We need the last gear of a small robot's wheel drive, which also carries the wheel; 120,000 a year. Datum: the axle's axis, with z = 0 at the outside of the gear case's floor, on the wheel's side, and plus into the case. The floor is 1.8 mm thick.

- An acetal pinion drives it: module 0.6, 12 teeth, profile shift +0.3, 18 mm away, teeth from z = 2 to 7. The ratio is 4:1. The pinion is one piece with a 48-tooth wheel, which turns from z = 7 to 10.5 and passes 3.2 mm from the axle's axis.
- A shielded 688 ball bearing (8 x 16 x 5 mm) sits from z = −5.5 to −0.5.
- An acetal cover has a 5.15 mm bush from z = 11.7 to 16.5.
- The wheel's hub has a hexagonal bore, 6.56 mm across flats, from z = −5.5 to −12. A 2.9 mm thread-forming screw holds it from the end.

Torque is 0.19 N m, 0.5 at peak, at 80 rpm. The wheel's middle is at z = −9 and may carry 200 N when someone steps on the robot.

Gear, axle and wheel seat in one moulding leave no joint to slip. I choose nylon because it runs well against the acetal pinion and bush, and stands shocks.

For 4:1 the gear has 48 teeth, with a shift of −0.3 to keep the 18 mm centres. At peak the teeth carry 0.5/0.0144 = 35 N. On a 4.5 mm face that is about 32 MPa at the root, which nylon bears for short spells; at the rated torque it is 12.

The bearing presses onto an 8.02 mm seat against a 10 mm collar. Beyond it a hexagon of 6.5 mm drives the hub. With 200 N at 3.5 mm from the bearing's face, it bends at 700/28 = 25 MPa. A journal on the other side, 5.1 mm at its foot, runs in the bush; its draft leaves 5.0 to 4.9 mm there, and so 0.16 to 0.25 mm of play.

Cores from both ends and a 2 mm recess in the gear's face thin the thick middle, so that it shrinks evenly and the teeth stay round. The hexagon ends 0.6 mm short of the bore's bottom, which leaves room for the mark of the pin gate.

The part in build123d (millimetres):

```python
"""Axle gear."""

import math
from functools import cache
from build123d import *

DRAFT = 0.6
SCREW_PILOT = 2.3
GATE_SUNK = 0.6
MODULE = 0.6
GEAR = 48
SHIFT = 0.3
BACKLASH = 0.1
CASE_H = 14.7
GEAR_LEVELS = (2, 6)
SMALL_W = 5
BEARING_D = 8
BEARING_W = 5
AXLE_FLATS, AXLE_END = 6.5, -12
ADD = Mode.ADD
CUT = Mode.SUBTRACT


def polar(r, angle):
    return r * math.cos(math.radians(angle)), r * math.sin(math.radians(angle))


def discs(d, *centres):
    with BuildSketch() as sketch:
        with Locations(*(centres or [(0, 0)])):
            Circle(d / 2)
    return sketch.sketch


def ring(outer, inner, *centres):
    return discs(outer, *centres) - discs(inner, *centres)


def outline(*corners):
    """A polygon; a third number rounds that corner."""
    turn = sum(a[0] * b[1] - a[1] * b[0] for a, b in zip(corners, corners[1:] + corners[:1]))
    with BuildSketch() as sketch:
        Polygon(*(c[:2] for c in corners[:: 1 if turn > 0 else -1]), align=None)
        for x, y, r in (c for c in corners if len(c) == 3):
            fillet(sketch.vertices().sort_by_distance((x, y, 0))[0], r)
    return sketch.sketch


def hexagon(flats):
    return outline(*(polar(flats / math.sqrt(3), 60 * k) for k in range(6)))


@cache
def teeth(module, count, shift):
    """Involute teeth of 20 degrees, one of them on +x."""
    pitch = module * count / 2
    base, root, tip = pitch * math.cos(math.radians(20)), pitch + module * (shift - 1.25), pitch + module * (shift + 1)
    involute = lambda r: math.tan(math.acos(base / r)) - math.acos(base / r)
    thick = module * (math.pi / 2 + 2 * shift * math.tan(math.radians(20))) - BACKLASH / 2
    half = lambda r: math.degrees(thick / 2 / pitch + involute(pitch) - involute(max(r, base)))
    flank = [root, (root + tip) / 2, tip] if root > base else [root, pitch, tip]
    with BuildLine() as tooth:
        ThreePointArc(*(polar(r, -half(r)) for r in flank))
        Line(polar(tip, -half(tip)), polar(tip, half(tip)))
        ThreePointArc(*(polar(r, half(r)) for r in flank[::-1]))
        Line(polar(root, half(root)), polar(root, 360 / count - half(root)))
    return Sketch([Face(Wire([edge.rotate(Axis.Z, 360 * k / count) for k in range(count) for edge in tooth.edges()]))])


def drafted(sketch, z0, z1, taper=DRAFT, on=Plane.XY):
    """Solids that have the sketch's size at z0 and narrow toward z1."""
    neutral, solids = Plane((0, 0, z0), z_dir=(0, 0, z1 - z0)), []
    for face in sketch.faces():
        solid = Solid.extrude(Pos(0, 0, z0) * face, (0, 0, z1 - z0))
        if taper:
            solid = solid.draft([f for f in solid.faces() if f.bounding_box().size.Z > 1e-3], neutral, taper)
        solids.append(on.location * solid)
    return solids


def prism(sketch, z0, z1, mode=ADD, taper=DRAFT, on=Plane.XY):
    """Feature: an extrusion with draft."""
    add(drafted(sketch, z0, z1, taper, on), mode=mode)


def straight(sketch, z0, z1, mode=ADD, on=Plane.XY):
    """Feature: an extrusion without draft."""
    extrude(on.location * Pos(0, 0, z0) * sketch, amount=z1 - z0, dir=on.z_dir, mode=mode)


low, high = GEAR_LEVELS[0] + 0.1, GEAR_LEVELS[0] + SMALL_W - 0.4
with BuildPart() as gear:
    straight(teeth(MODULE, GEAR, -SHIFT), low, high)
    straight(ring(MODULE * (GEAR - 8), 8), high - 2, high, CUT)
    straight(discs(10), -0.5, low)
    straight(discs(BEARING_D + 0.02), -0.5 - BEARING_W, -0.5)
    prism(hexagon(AXLE_FLATS), -0.5 - BEARING_W, AXLE_END + GATE_SUNK)
    prism(discs(5.1), high, CASE_H + 1.5)
    prism(discs(SCREW_PILOT), AXLE_END, -2, CUT)
    prism(discs(2.8), CASE_H + 1.5, -1, CUT)

result = gear.part
```
